This shaft carries the motor's rotor in a robot joint and drives a strain wave gear. Lengths run from the rotor's gear-side end face, positive away from the gear.

- Rotor: bore 45 mm, 0 to 29, bonded.
- Ball bearings 30 × 42 × 7: −9.5 to −2.5 and 32 to 39. Their inner rings are 34.2 outside.
- Wave generator: bore 28, −52.5 to −38.5, with a 3 × 3 × 10 key. Thrust is 207 N either way.
- Seal lips: on 30 mm near −14 and on 28 mm near −57.
- Brake plates: 28.2 mm holes with two flats 25.8 mm apart, from 43. Springs press them with 475 N against a stop at 50.4.
- Encoder disc: a close-fitting hole of the same shape, 28 mm with flats 25.6 mm apart, 52.3 to 55.7.
- A 20 mm cable tube, which doesn't turn with the shaft, runs right through.
- Torque 4.7 Nm at peak, speed 2,020 rpm.
- 3,000 a year.

The cable tube sets the bore: 22 mm leaves 1 mm all round. With 28 mm ends the wall is 3 mm, but only 2.3 at the circlip grooves and 1.2 under the keyway. Thin walls and two seal lips call for 42CrMo4, turned, milled, hardened, and ground at seats and seal tracks.

The key bears 4.7 Nm at 13 mm, or 360 N. On 7 × 1.8 mm of flank that is 29 MPa.

The front bearing goes on from the gear end, over the seal track. The track is therefore 29.9 mm, and the bearing's seat 30.01, so the ring doesn't score it. Shoulders of 33.8 mm touch the inner rings only. A 48 mm collar locates the rotor.

Circlip grooves hold the wave generator and the brake springs. Two flats, 25.6 mm apart, run from 43 to the tail and drive the brake plates and the encoder disc. The shaft is 115 mm long.

CAD program (OpenSCAD, mm):

```openscad
// Large motor shaft. z = 0 is the axis of the joint's side port; the rotor's gear-side end face lies at z = -18, so the brief's lengths are z + 18.

$fn = 96;
eps = 0.01;

LEAD_IN = 0.5;
PRESS = 0.005;

// Seam
rim = 5;  // flange thickness under the heads
gap = 7;  // room for the spanner

// What sits round the motor shaft, as radii
journal = 15;
end = 14;  // both ends of the shaft
bore = 11;
race = 17.1;  // where the bearing's rings part
clip = [13.3, 1.5];  // DIN 471: groove radius, thickness

// Joint. Its frame: z along the axis toward the lid, x along the side port
out = 89;  // from the port's axis to the output face
gear_length = 42;
stack = 25;
overhang = 6;  // end windings
magnet_lap = 2;  // how far the magnets run past each end of the stack
hub = 22.5;
clutch = 1.2;  // fitted height of each of the brake's disc springs
discs = 2;  // how many of them stand in series

GEAR_RECESS = 2;
BEARING_WIDTH = 7;
PRELOAD_HEIGHT = 2;
SEAL_RELIEF = 0.05;  // the front bearing passes the seal's track without scoring it
WAVE_LENGTH = 14;
KEY = 3;  // DIN 6885
KEY_LENGTH = 10;
KEY_DEPTH = 1.8;
BOND = 0.025;  // glue line round stator and rotor
BACKING_T = 1;
WASHER_T = 0.5;
STAR_T = 1.5;
SHIM_T = 0.5;  // the usual pack; each joint gets 0.1 to 1.1, in steps of 0.05, until its star slips at the set torque
FLAT = 1.2;  // on both sides of the shaft's tail; they drive the backing plates and the encoder disc
TAIL = 12.7;

// Heights along the axis
mouth = rim + gap - out;
spline_face = mouth + GEAR_RECESS;
wave_at = spline_face + 4.5;
front_bearing = spline_face + gear_length + 5.5;
rotor_at = front_bearing + BEARING_WIDTH + 2.5;
stack_at = rotor_at + magnet_lap;
rear_bearing = stack_at + stack + overhang - 1;
deck = rear_bearing + BEARING_WIDTH + PRELOAD_HEIGHT + 2;  // top of the rear plate
star_at = deck + BACKING_T + WASHER_T;
springs_at = star_at + STAR_T + WASHER_T + BACKING_T;
clip_at = springs_at + discs * clutch + SHIM_T;

function toward(a, b, d) = a + d * (b - a) / norm(b - a);
function rz(p) = [p[0], p[1]];

// Half section to revolve about z. A corner is [r, z] or [r, z, chamfer].
module section(points) {
    n = len(points);
    polygon([
        for (i = [0 : n - 1])
            let (p = points[i], c = rz(p))
                each len(p) == 3
                    ? [toward(c, rz(points[(i + n - 1) % n]), p[2]),
                       toward(c, rz(points[(i + 1) % n]), p[2])]
                    : [c]
    ]);
}

module motor_shaft_section() {
    tail = deck + TAIL;
    nose = spline_face - 2.3;
    groove = clip[0];
    slot = clip[1] + 0.1;
    front = wave_at;
    rear = clip_at - 0.1;
    collar = rotor_at - 1.5;
    hub_end = stack_at + stack + 2;
    shoulder = race - 0.2;
    seat = journal + PRESS;
    track = journal - SEAL_RELIEF;

    section([
        [bore, nose], [end, nose, LEAD_IN],
        [end, front - slot], [groove, front - slot], [groove, front], [end, front],
        [end, front + WAVE_LENGTH], [track, front + WAVE_LENGTH, 0.3],
        [track, front_bearing - 1], [seat, front_bearing - 1],
        [seat, collar - 1], [shoulder, collar - 1], [shoulder, collar],
        [hub + 1.5, collar], [hub + 1.5, rotor_at],
        [hub - BOND, rotor_at], [hub - BOND, hub_end, LEAD_IN], [shoulder, hub_end],
        [shoulder, rear_bearing], [seat, rear_bearing], [seat, deck, 0.3], [end, deck],
        [end, rear], [groove, rear], [groove, rear + slot], [end, rear + slot],
        [end, tail, 0.3], [bore, tail]
    ]);
}

module keyway() {
    translate([end - KEY_DEPTH, 0, wave_at + WAVE_LENGTH / 2])
        rotate([90, 0, 90])
            linear_extrude(KEY)
                hull()
                    for (side = [-1, 1])
                        translate([0, side * (KEY_LENGTH - KEY) / 2])
                            circle(d = KEY);
}

module tail_flats() {
    for (a = [0, 180])
        rotate(a)
            translate([end - FLAT, -end, deck])
                cube([2 * FLAT, 2 * end, TAIL + eps]);
}

difference() {
    rotate_extrude() motor_shaft_section();
    keyway();
    tail_flats();
}
```
